Under a racing quadcopter, this part closes the clamp on four arm roots and carries the battery. Plan positions are from the frame's centre with y aft. M3 × 12 button screws pass up through it at (±17, ±17) and (±4.2, ±20), then through 5.5 mm of arm and a 2.5 mm plate into nuts standing 1.5 mm proud. Above it, at (±10.6, ±26), sit the 5.7 mm heads of canopy screws that must be driven and withdrawn from below with the arms still clamped; a 12 mm strap passes at x = ±15, cooling air at (0, -26.5), and two battery leads come down at (0, 30.9) and turn aft. Fairing clips hang below the arms from 39.4 mm out along each diagonal, a 24 × 30 mm pad is stuck underneath, and the yearly need is 5,000.

The screw length settles the thickness. The arm, upper plate and nut take 9.5 mm of the 12, so 2.5 mm of phenolic laminate brings the screw ends flush.

The outline reaches out under each arm to 38.2 mm from the centre, which supports the arm as far as it can and still stops 1.2 mm short of the fairing clips. Between the arms it draws in to a 40 mm waist, with 4 mm radii in the corners. Holes of 6.2 mm let the canopy screws and their key through, so the canopy comes off without loosening an arm. The strap gets two 15 × 3 mm slots and the air a 9 × 3.5 mm one.

A shallow notch in the rear edge keeps the plate off the battery leads.

The part in FreeCAD (millimetres):

```python
"""Bottom plate."""

import math

import FreeCAD as App
import Part
from FreeCAD import Vector

BOTTOM_T = 2.5  # the arm screws end flush in their nuts
QUADRANTS = [(1, 1), (-1, 1), (-1, -1), (1, -1)]
M3_CLEAR = 3.2
NUTS_AT = [(17, 17), (4.2, 20)]  # each arm's two screws and press nuts
OUTSIDE_R = 0.6
WAIST_R = 4
BOTTOM_QUARTER = [(20, 10.7), (29.8, 20.5), (29.8, 24.3), (22.8, 31.3)]
LEAD_NOTCH = [(7.5, 31.3), (4.5, 28.3)]  # keeps the bottom plate off the battery leads
BOSS_AT, ACCESS_D = (10.6, 26), 6.2  # the canopy's screws, and their way through the bottom plate
STRAP_X, STRAP_SLOT = 15, (15, 3)
VENT_Y, VENT = -26.5, (9, 3.5)  # cooling air from below


def four(point):
    return [(sx * point[0], sy * point[1]) for sx, sy in QUADRANTS]


def arm_screws():
    return [place for point in NUTS_AT for place in four(point)]


def both_sides(half):
    return [*half, *[(-x, y) for x, y in reversed(half) if x]]


def routed(corners, inside, outside=OUTSIDE_R):
    """An outline through corners, anticlockwise, rounded for the cutter inside and eased outside."""
    points = [Vector(x, y, 0) for x, y in corners]
    arcs = []
    for a, b, c in zip(points[-1:] + points, points, points[1:] + points[:1]):
        before = (b - a).normalize()
        after = (c - b).normalize()
        radius = outside if before.cross(after).z > 0 else inside
        half_turn = before.getAngle(after) / 2
        setback = radius * math.tan(half_turn)
        middle = b + (after - before).normalize() * (radius / math.cos(half_turn) - radius)
        arcs.append((b - before * setback, middle, b + after * setback))
    edges = []
    for arc, following in zip(arcs, arcs[1:] + arcs[:1]):
        edges.append(Part.Arc(*arc).toShape())
        edges.append(Part.makeLine(arc[2], following[0]))
    return Part.Face(Part.Wire(edges))


def slot(length, width):
    """A round-ended slot along x, centred on the origin."""
    r = width / 2
    x = length / 2 - r
    return Part.Face(Part.Wire([
        Part.makeLine(Vector(-x, -r, 0), Vector(x, -r, 0)),
        Part.Arc(Vector(x, -r, 0), Vector(x + r, 0, 0), Vector(x, r, 0)).toShape(),
        Part.makeLine(Vector(x, r, 0), Vector(-x, r, 0)),
        Part.Arc(Vector(-x, r, 0), Vector(-x - r, 0, 0), Vector(-x, -r, 0)).toShape(),
    ]))


def plate_slots():
    """The strap slots and the vent, which pass through both plates."""
    strap = slot(*STRAP_SLOT).rotated(Vector(0, 0, 0), Vector(0, 0, 1), 90)
    return [
        strap.translated(Vector(STRAP_X, 0, 0)),
        strap.translated(Vector(-STRAP_X, 0, 0)),
        slot(*VENT).translated(Vector(0, VENT_Y, 0)),
    ]


outline = routed(both_sides([*[(x, -y) for x, y in reversed(BOTTOM_QUARTER)], *BOTTOM_QUARTER, *LEAD_NOTCH]), WAIST_R)
plate = outline.extrude(Vector(0, 0, BOTTOM_T))

cutters = [face.extrude(Vector(0, 0, BOTTOM_T)) for face in plate_slots()]
for places, d in ((arm_screws(), M3_CLEAR), (four(BOSS_AT), ACCESS_D)):
    for x, y in places:
        cutters.append(Part.makeCylinder(d / 2, BOTTOM_T, Vector(x, y, 0)))

result = plate.cut(cutters)
Part.show(result)
```
